- Job: plugs a disk tray into its server bay, ejects it, and serves as pull handle.
- Datum: the hinge pin's axis (3 mm, vertical), in mm.
- Bay's left wall, 2.5 thick: inner face 4.5 to the left, front edge 2.2 in front. Behind a 2 mm web is an opening 5 long and 14.5 high.
- Travel: at least 4 in and 4 out, against 25 N, with at most 15 N from the hand.
- Housing: the lever's face may fill from 6 to 4.2 in front, 18 high, from 4.3 left to 55.2 right. Behind it the room is 14.4 high. The walls of the air ducts begin 1.3 behind; the middle one, 25.6 right, 1.3 wide and 10.7 high, comes forward to 4.35 in front and backs the face's bars.
- Housing's stop for the open lever, at 60°: 1.8 right, from 4.4 behind. Load 1 N m. Open, whatever enters the bay may stand at most 4.3 left.
- Latch: holding face 2.2 in front, from 52.3 right, 6.8 high; it springs aside by up to 2.8.
- Spring on the pin, which swings the lever open: 4.3 across, 9 long.
- Air passes between 6.6 and 44.6 right: at least 260 mm² open.
- UL 94 V-0; 100,000 a year.

Stiffness at small sections decides the material: PBT with 30 % glass, V0, moulded with side cores for the hinge holes.

- **Toes:** two reach 6.8 mm from the pin, 2.3 mm into the opening. With the thumb at 52 mm, 25 N needs 25 × 6.8 / 52 = 3.3 N before friction.
- **Heel:** its corner lies 4.8 mm left and 3.5 mm in front of the pin. At 60° it has thrown the tray out by 4.5 mm. It stands between the toes in height, so all three draw from the mould.
- **Stop:** the toes' backs are shaped to lie flat on the housing at 60°.
- **Catch:** a lip 7 mm high reaches 1.3 mm behind the latch; a ramp on its back pushes the latch aside on closing.
- **Face:** 1.5 mm thick with 1.3 mm ribs behind. Three slots of 37.8 × 2.7 mm open 301 mm² and leave 1 mm bars. The housing's middle wall covers 3 × 1.3 × 2.7 = 11 mm² of that, so 290 mm² stay open.
- **Spring:** two cradle ribs centre the coil for the pin.

The part in FreeCAD (millimetres):

```python
"""Lever.

The origin is the middle of the tray's front, at half its height; x points right, y back and z up.
The hinge pin's axis, the brief's datum, stands at PIVOT.
"""

from math import radians, sin, tan
import FreeCAD as App
import Part
from FreeCAD import Vector

WIDTH = 76
HEIGHT = 18
MID = HEIGHT / 2  # half the height; the lever is drawn about z = 0
DRAFT = 0.6
BAY_MOUTH_Y, BAY_WEB = 3.8, 2
CORNER_R = 0.5
WALL = 1.8
DUCT_T = 1.4
INNER = MID - WALL
PIVOT = Vector(-33.7, 6, 0)
STOP_X, STOP_Y = 1.8, 4.4  # end and front of the wall that stops the open lever, from the pivot
DUCT_WALLS = (-27.8, -8.1, 11.6)
LEVER_L, LEVER_R, PLATE, OPEN = -37, 21, 1.5, 60
SLOT_X, SLOT_L, SLOT_PITCH = -8.1, 37.8, 3.7
SLOT_H = 2.7  # leaves bars that fill
THUMB_X, THUMB_NARROW, THUMB_WIDE = 18.4, 3.7, 5.5
FRAME_Z, FRAME_RIB, FRAME_ROOT, FRAME_TIP = INNER - 0.25, 1.3, 6.8, 5  # ribs behind the face
KNUCKLE_R, KNUCKLE_T, KNUCKLE_HOLE, END_WALL = PIVOT.x - LEVER_L, 2.2, 3.2, 1
TOE_Y, TOE_REACH, TOE_HOOK, TOE_SWING = BAY_MOUTH_Y + BAY_WEB, 6.8, 12, 6.2  # two toes draw the tray in
HEEL_Y, HEEL_REACH, HEEL_W, HEEL_LAND = BAY_MOUTH_Y - 1.3, 4.8, 6, 0.6
CRADLE_Z, CRADLE_Y = 2, 5.4  # ribs that centre the spring's coil for the pin
CATCH_X, CATCH_Y, CATCH_LAND, CATCH_W, RAMP_X, RAMP_Y = 19.9, 3.8, 0.5, 7, 18, 6.6
WIRE = 0.5
COIL_R = 1.9


def span(x0, x1, z0, z1, y, end):
    """A rectangle between its limits at y, drawn to end with draft."""
    inset = abs(end - y) * tan(radians(DRAFT))
    front = (x0, x1, z0, z1)
    back = (x0 + inset, x1 - inset, z0 + inset, z1 - inset)
    if end < y:
        front, back = back, front
    return Part.makeWedge(front[0], min(y, end), front[2], back[2], back[0],
                          front[1], max(y, end), front[3], back[3], back[1])


def rounded_outline(points, radius, y, inset):
    """A closed outline across the tray with rounded corners, moved inwards by the inset.

    The points (x, z) run anticlockwise as seen from the front.
    """
    corners = [Vector(x, y, z) for x, z in points]
    arcs = []
    for i, corner in enumerate(corners):
        before = (corners[i - 1] - corner).normalize()
        after = (corners[(i + 1) % len(corners)] - corner).normalize()
        half = before.getAngle(after) / 2
        bisector = (before + after).normalize()
        centre = corner + bisector * (radius / sin(half))
        r = radius - inset if before.cross(after).y > 0 else radius + inset
        start, end = [centre + (corner + side * (radius / tan(half)) - centre) * (r / radius)
                      for side in (before, after)]
        arcs.append((start, centre - bisector * r, end))
    edges = []
    for i, arc in enumerate(arcs):
        edges.append(Part.Arc(*arc).toShape())
        edges.append(Part.LineSegment(arc[2], arcs[(i + 1) % len(arcs)][0]).toShape())
    return Part.Wire(edges)


def rounded_prism(points, radius, y, end, draft):
    """A rounded outline at y, drawn to end with draft."""
    inset = abs(end - y) * tan(radians(draft))
    return Part.makeLoft(
        [rounded_outline(points, radius, y, 0), rounded_outline(points, radius, end, inset)], True, True
    )


def pocket(x0, x1, z):
    """A core from behind, down to the plate."""
    return rounded_prism([(x0, -z), (x1, -z), (x1, z), (x0, z)], CORNER_R, rear, PLATE, DRAFT)


def slot(z, y, radius):
    """The outline of a vent."""
    reach = (SLOT_L - SLOT_H) / 2
    left, right = SLOT_X - reach, SLOT_X + reach
    a, b = Vector(left, y, z - radius), Vector(right, y, z - radius)
    c, d = Vector(right, y, z + radius), Vector(left, y, z + radius)
    return Part.Wire([
        Part.LineSegment(a, b).toShape(),
        Part.Arc(b, Vector(right + radius, y, z), c).toShape(),
        Part.LineSegment(c, d).toShape(),
        Part.Arc(d, Vector(left - radius, y, z), a).toShape(),
    ])


def profile(points, half):
    """An outline in x and y, extruded by half to each side of z = 0."""
    corners = [Vector(x, y, -half) for x, y in points]
    return Part.Face(Part.makePolygon(corners + corners[:1])).extrude(Vector(0, 0, 2 * half))


def pin(radius, half):
    """A cylinder on the hinge's axis."""
    return Part.makeCylinder(radius, 2 * half, PIVOT - Vector(0, 0, half))


def edges_at(shape, points):
    """The edges along z that pass through the points."""
    return [e for e in shape.Edges
            if any(e.CenterOfMass.distanceToPoint(Vector(x, y, 0)) < 0.01 for x, y in points)]


def toe_points():
    """A toe's outline. Its face is hooked, so that it draws without wedging; its back is laid out as it lies on the stop."""
    face = [(LEVER_L - 0.08, TOE_Y + (TOE_REACH - KNUCKLE_R) * tan(radians(TOE_HOOK))), (PIVOT.x - TOE_REACH, TOE_Y)]
    back = [(0.4 - KNUCKLE_R, TOE_SWING), (0.6, TOE_SWING), (STOP_X, TOE_SWING - 0.2), (STOP_X, STOP_Y - 0.3)]
    swing = App.Placement(PIVOT, App.Rotation(Vector(0, 0, 1), OPEN))
    swung = [swing.multVec(Vector(x, y, 0)) for x, y in back]
    return face + [(p.x, p.y) for p in swung]


rear, gap = PIVOT.y + TOE_SWING, FRAME_Z - KNUCKLE_T
toe = toe_points()

# ribs, knuckles and toes
frame = profile(
    [(THUMB_X, PLATE), (THUMB_X - 0.05, FRAME_TIP), (DUCT_WALLS[0] - DUCT_T / 2, FRAME_ROOT),
     (PIVOT.x + 1.2, PIVOT.y + KNUCKLE_R), *toe[::-1], (LEVER_L, PLATE)],
    FRAME_Z,
)
frame = frame.makeFillet(0.3, edges_at(frame, toe[1:3]))
frame = frame.makeFillet(0.6, edges_at(frame, toe[:1]))

# draft
frame = frame.common(span(-WIDTH, WIDTH, -FRAME_Z, FRAME_Z, PLATE, PLATE + rear))

# cored from behind
frame = frame.cut(pocket(LEVER_L + END_WALL, PIVOT.x + KNUCKLE_R + 2, gap))
frame = frame.cut(pocket(PIVOT.x + KNUCKLE_R + 0.3, THUMB_X - FRAME_RIB, FRAME_Z - FRAME_RIB))

# the toes stand clear of the heel, so that both draw from the mould
frame = frame.cut(span(-WIDTH, LEVER_L + 0.1, -HEEL_W / 2 - 0.3, HEEL_W / 2 + 0.3, rear, HEEL_Y))
nose = PIVOT.x - HEEL_REACH
heel = profile(
    [(LEVER_L + 0.3, 0.3), (LEVER_L + 0.3, HEEL_Y), (nose, HEEL_Y), (nose, HEEL_Y - HEEL_LAND)],
    HEEL_W / 2,
)
heel = heel.makeFillet(0.3, edges_at(heel, [(nose, HEEL_Y), (nose, HEEL_Y - HEEL_LAND)]))
frame = frame.fuse(heel)

# cradle of the spring
cradle_x0, cradle_x1 = LEVER_L + END_WALL / 2, PIVOT.x + KNUCKLE_R
cradle = [span(cradle_x0, cradle_x1, z - END_WALL / 2, z + END_WALL / 2, PLATE, CRADLE_Y)
          for z in (-CRADLE_Z, CRADLE_Z)]
frame = frame.multiFuse(cradle).cut(pin(COIL_R + WIRE / 2 + 0.08, gap - 0.5))

# catch, with the ramp that pushes the latch aside
catch = profile(
    [(THUMB_X - 1, PLATE), (THUMB_X, PLATE), (THUMB_X, CATCH_Y), (CATCH_X, CATCH_Y),
     (CATCH_X, CATCH_Y + CATCH_LAND), (RAMP_X, RAMP_Y), (THUMB_X - FRAME_RIB, RAMP_Y),
     (THUMB_X - FRAME_RIB, FRAME_TIP)],
    CATCH_W / 2,
)
frame = frame.fuse(catch).cut(pin(KNUCKLE_HOLE / 2, MID))

face = [(LEVER_L, -MID), (LEVER_R, -MID), (LEVER_R, -THUMB_WIDE), (THUMB_X, -THUMB_NARROW),
        (THUMB_X, THUMB_NARROW), (LEVER_R, THUMB_WIDE), (LEVER_R, MID), (LEVER_L, MID)]
lever = rounded_prism(face, 1, PLATE, 0, 1)
front = min(lever.Faces, key=lambda f: f.CenterOfMass.y)
lever = lever.makeFillet(0.4, front.Edges)

# vents
for z in (-SLOT_PITCH, 0, SLOT_PITCH):
    vent = Part.makeLoft(
        [slot(z, PLATE, SLOT_H / 2), slot(z, 0, SLOT_H / 2 + PLATE * tan(radians(1)))], True, True
    )
    lever = lever.cut(vent)
lever = lever.fuse(frame).removeSplitter()

result = lever
Part.show(result)
```
